The working parts of a seam welder hang on its cabinet's front, 865 mm wide and 145 to 1198 mm above ground; places below are mm from its left edge/above ground, and 60 are needed a year. Bars with 6.7 kA of alternating current pass through at 140-202/972-1022 and 140-202/1102-1142, and the arms' six M12 bolts, at 26, 155 and 215, each at heights 1046 and 1078, carry 135 kg that reaches 1.2 m past the left edge. Two bearing housings with 62 mm spigots and four M8 screws on a 90 mm circle enter from behind at 455/897 and 733/515, the chain drive's 40 mm spigot at 389/1062 must slide 7 mm to the right, insulated pulley studs take 16 mm holes at 531/1062, 474/1073, 312/963, 358/892 and 678/947, and the wire's dancer a 20 mm pin at 180/398.

Arms, drives and pulleys must line up with each other, so one thick plate carries them all. I use S235, 20 mm thick: the laser cuts the outline, and the portal mill cuts bores, slots and threads from one datum.

The thickness also pays for the threads. The bearing housings' M8 go in 15 mm from behind, and their drilled holes stop about 1 mm short of the front face, so that stays closed.

Mild steel between the two current bars would be magnetised and heat up. Both therefore share one opening, 168.6 x 235.6 mm with 15 mm corners, into which a non-magnetic insert is welded. It stands on the sill, with 0.3 mm of weld gap at each side and 0.6 mm above. Four of the arms' six bolts pass through that insert, and the two at 26 mm through the plate itself.

For the chain drive the 40 mm bore is a slot 47 mm long, and its screw holes are slots too, so the whole drive can move to tighten the chain.

The part in build123d (millimetres):

```python
"""Front wall. Carries the arms, the drives and the wire system."""

import math
from build123d import *

X = Vector(1, 0, 0)
Y = Vector(0, 1, 0)
SIDES = (-1, 1)
CUT = Mode.SUBTRACT
PITCH = {3: 0.5, 4: 0.7, 5: 0.8, 6: 1, 8: 1.25, 10: 1.5, 12: 1.75}
CLEARANCE = {3: 3.4, 4: 4.5, 5: 5.5, 6: 6.6, 8: 9, 10: 11, 12: 13.5}
COUNTERBORE = {3: 6.5, 4: 8, 5: 10, 6: 11, 8: 15, 10: 17.5, 12: 20}
WIDTH = 865
HEIGHT = 1225
BASE_TOP = 145
FRONT_WALL = 20
LID_HIGH = 25
LID_GAP = 2
WALL_Z = (BASE_TOP, HEIGHT - LID_HIGH - LID_GAP)
RATING_AT, RATING = (402, 700), (192, 144)
RATING_SCREWS = [(u * (RATING[0] / 2 - 6), v * (RATING[1] / 2 - 6)) for u in SIDES for v in SIDES]
BUTTON_BOX_AT = (690, 1148)
BUTTON_BOX_SCREWS = [(-50, 22), (50, -22)]
WALL_EARTHS = [(270, 948), (320, 930)]
UPPER_Z = 1062
ARM_ROWS = (-16, 16)
ROOT_BOLTS = [(x, v) for x in (26, 155, 215) for v in ARM_ROWS]
ROOT_PLATE_X = (122, 278)
ROOT_PLATE_Z = 841
ROOT_PLATE_SCREWS = [(ROOT_PLATE_X[0] + 12, ROOT_PLATE_Z + 12), (ROOT_PLATE_X[1] - 12, ROOT_PLATE_Z + 12)]
INSERT_X, INSERT_Z, INSERT_CORNER, WELD_GAP = (88, 256), (930, 1165), 15, 0.3
LOWER_BUS_Z = (972, 1022)
LOWER_BUS_BOLTS = [(222, sum(LOWER_BUS_Z) / 2 + v * 14) for v in SIDES]  # hold the lower arm's tail to the wall
PIVOT_X = -1014
CHAIN_PITCH = 6.35
SPAN_LINKS = 221
CHAIN_SPAN = SPAN_LINKS * CHAIN_PITCH
SPROCKET_AT = (PIVOT_X + CHAIN_SPAN, UPPER_Z)
SERVO_PLATE, TAKE_UP = (40, 37, 10), 7  # the whole drive slides in the wall to tighten the chain
JACK_X = (SERVO_PLATE[0] + TAKE_UP + 1, SERVO_PLATE[0] + TAKE_UP + 11)
JACK_SCREWS = [(sum(JACK_X) / 2, v * 13) for v in SIDES]
LEAD_PULLEY, TOP_RETURN, LOW_RETURN = (531, 1062), (474, 1073), (312, 963)
CAPSTAN_AT, WRAP_PULLEY, DRUM_AT, SPOOL_AT = (455, 897), (358, 892), (678, 947), (733, 515)
BUSH_HOLE = 16
HOUSING_D = 62
DANCER_AT = (180, 398)
DANCER_PIN = 20
HAND_HOLE_AT = (130, 210)
HAND_HOLE = 60
STOP_R = 65
STOP_ANGLE = 220
DANCER_STOP = tuple(Vector(STOP_R, 0).rotate(Axis.Z, STOP_ANGLE))[:2]
FIXED_YOKE = (815, 203)
SLACK_SWITCH_AT, TAUT_SWITCH_AT = (180, 482), (252, 376)
SWITCH_HOLES = [(-10.5, 16), (10.5, 72)]
CABLE_HOLES = [(172, 604), (388, 378), (120, 1132)]  # slack switch, taut switch, junction box
HOSE_HOLES = [(72, 968), (104, 968), (290, UPPER_Z), (316, UPPER_Z)]


def facing(at, normal, x_dir=None):
    """A place whose z stands on a face."""
    normal = Vector(normal)
    return Plane(origin=at, x_dir=x_dir or (Y if abs(normal.X) > 0.9 else X), z_dir=normal).location


def on_front(at, out=0):
    return facing((at[0], -out, at[1]), -Y)


def spot(place, *point):
    return (place * Pos(*point)).position


def spots(place, points, z=0):
    return [spot(place, u, v, z) for u, v in points]


def circle(d, count, start=0):
    return [(d / 2 * math.cos(a), d / 2 * math.sin(a)) for a in (math.radians(start + 360 * k / count) for k in range(count))]


DANCER, SPROCKET = on_front(DANCER_AT), on_front(SPROCKET_AT)
SLACK_SWITCH, TAUT_SWITCH = on_front(SLACK_SWITCH_AT), on_front(TAUT_SWITCH_AT) * Rot(Z=-90)
HOUSING_SCREWS, CHAIN_HOUSING_SCREWS = circle(90, 4), [(u * 14, v * 29) for u in SIDES for v in SIDES]
HAND_COVER_SCREWS = circle(80, 4)


def block(x, y, z, mode=Mode.ADD):
    """A box between limits; a single number is a half width."""
    x, y, z = (sorted(v) if isinstance(v, tuple) else (-v, v) for v in (x, y, z))
    with Locations((x[0], y[0], z[0])):
        Box(x[1] - x[0], y[1] - y[0], z[1] - z[0], align=Align.MIN, mode=mode)


def boss(d, points, way, length, mode=Mode.ADD):
    with Locations(*[facing(p, way) for p in points]):
        Cylinder(d / 2, length, align=(Align.CENTER, Align.CENTER, Align.MIN), mode=mode)


def drill(d, points, way, depth):
    boss(d, points, way, depth, CUT)


def blind(d, points, way, depth, point=140):
    """Drilled holes that end in the drill's point."""
    drill(d, points, way, depth)
    with Locations(*[facing(Vector(p) + way * depth, way) for p in points]):
        Cone(d / 2, 0, d * round(0.5 / math.tan(math.radians(point / 2)), 3), align=(Align.CENTER, Align.CENTER, Align.MIN), mode=CUT)


def tap(m, points, way, depth, run_out=3):
    """Blind threads, with the core hole some pitches deeper."""
    drill(m, points, way, depth)
    blind(round(m - PITCH[m], 1), points, way, depth + run_out * PITCH[m])


def slot(d, points, way, depth, along):
    """Oblong holes, each from its point by the vector along."""
    for point in points:
        with BuildSketch(Plane(facing(Vector(point) + along / 2, way, along)), mode=Mode.PRIVATE) as sketch:
            SlotCenterToCenter(along.length, d)
        extrude(sketch.sketch, depth, mode=CUT)


def clear(m, points, way, depth, sink=0):
    """Clearance holes, counterbored by sink."""
    drill(CLEARANCE[m], points, way, depth)
    if sink:
        drill(COUNTERBORE[m], points, way, sink)


def prism(axis, span, outline, mode=Mode.ADD):
    """An outline extruded along an axis; its points are (y, z), (x, z) or (x, y), with a third number for a corner's radius."""
    low, high = sorted(span) if isinstance(span, tuple) else (-span, span)
    plane = {"x": Plane.YZ.offset(low), "y": Plane.XZ.offset(-high), "z": Plane.XY.offset(low)}[axis]
    with BuildSketch(plane, mode=Mode.PRIVATE) as sketch:
        Polygon(*[p[:2] for p in outline], align=None)
        for u, v, radius in (p for p in outline if len(p) == 3):
            fillet(sketch.vertices().sort_by_distance((u, v, 0))[0], radius)
    extrude(sketch.sketch, high - low, dir=plane.z_dir, mode=mode)


def oblong(u, v, radius=0):
    """A rectangle's outline between limits; a single number is a half width."""
    u, v = (w if isinstance(w, tuple) else (-w, w) for w in (u, v))
    return [(a, b, radius) if radius else (a, b) for a, b in ((u[0], v[0]), (u[1], v[0]), (u[1], v[1]), (u[0], v[1]))]


def in_insert(at):
    return INSERT_X[0] < at[0] < INSERT_X[1] and INSERT_Z[0] < at[1] < INSERT_Z[1]


def lined_holes(insert):
    """The holes for bushes and grommets that lie in the front wall's insert, or those that lie round it."""
    bolts = [LEAD_PULLEY, TOP_RETURN, LOW_RETURN, WRAP_PULLEY, DRUM_AT, *LOWER_BUS_BOLTS, *[(x, UPPER_Z + v) for x, v in ROOT_BOLTS]]
    for d, holes in ((BUSH_HOLE, [*bolts, *HOSE_HOLES, BUTTON_BOX_AT]), (12, CABLE_HOLES)):
        drill(d, [on_front(at).position for at in holes if in_insert(at) == insert], Y, FRONT_WALL)


front, inside, (left, right), (sill, lintel) = on_front((0, 0)), -FRONT_WALL, INSERT_X, INSERT_Z
with BuildPart() as p:
    block((0, WIDTH), (0, FRONT_WALL), WALL_Z)
    prism("y", (0, FRONT_WALL), oblong((left - WELD_GAP, right + WELD_GAP), (sill, lintel + 2 * WELD_GAP), INSERT_CORNER), CUT)  # the insert stands on the sill
    lined_holes(False)
    drill(HAND_HOLE, spots(front, [HAND_HOLE_AT]), Y, FRONT_WALL)  # before the jaw valve's hoses
    drill(HOUSING_D, spots(front, [CAPSTAN_AT, SPOOL_AT]), Y, FRONT_WALL)
    slot(40, spots(front, [SPROCKET_AT]), Y, FRONT_WALL, TAKE_UP * X)
    slot(CLEARANCE[6], spots(SPROCKET, CHAIN_HOUSING_SCREWS), Y, FRONT_WALL, TAKE_UP * X)
    tap(8, [s for at in (CAPSTAN_AT, SPOOL_AT) for s in spots(on_front(at), HOUSING_SCREWS, inside)], -Y, 15, 2)
    tap(5, spots(SPROCKET, JACK_SCREWS, inside), -Y, 12)
    tap(6, spots(front, WALL_EARTHS, inside), -Y, 12)
    tap(6, spots(front, ROOT_PLATE_SCREWS), Y, 12)
    drill(DANCER_PIN, [DANCER.position], Y, FRONT_WALL)
    clear(10, spots(DANCER, [DANCER_STOP]), Y, FRONT_WALL)
    tap(5, spots(on_front(HAND_HOLE_AT), HAND_COVER_SCREWS), Y, 9)
    drill(10, spots(front, [FIXED_YOKE]), Y, FRONT_WALL)
    tap(4, spots(SLACK_SWITCH, SWITCH_HOLES) + spots(TAUT_SWITCH, SWITCH_HOLES) + spots(on_front(BUTTON_BOX_AT), BUTTON_BOX_SCREWS), Y, 10)
    tap(3, spots(on_front(RATING_AT), RATING_SCREWS), Y, 7)

result = p.part
```
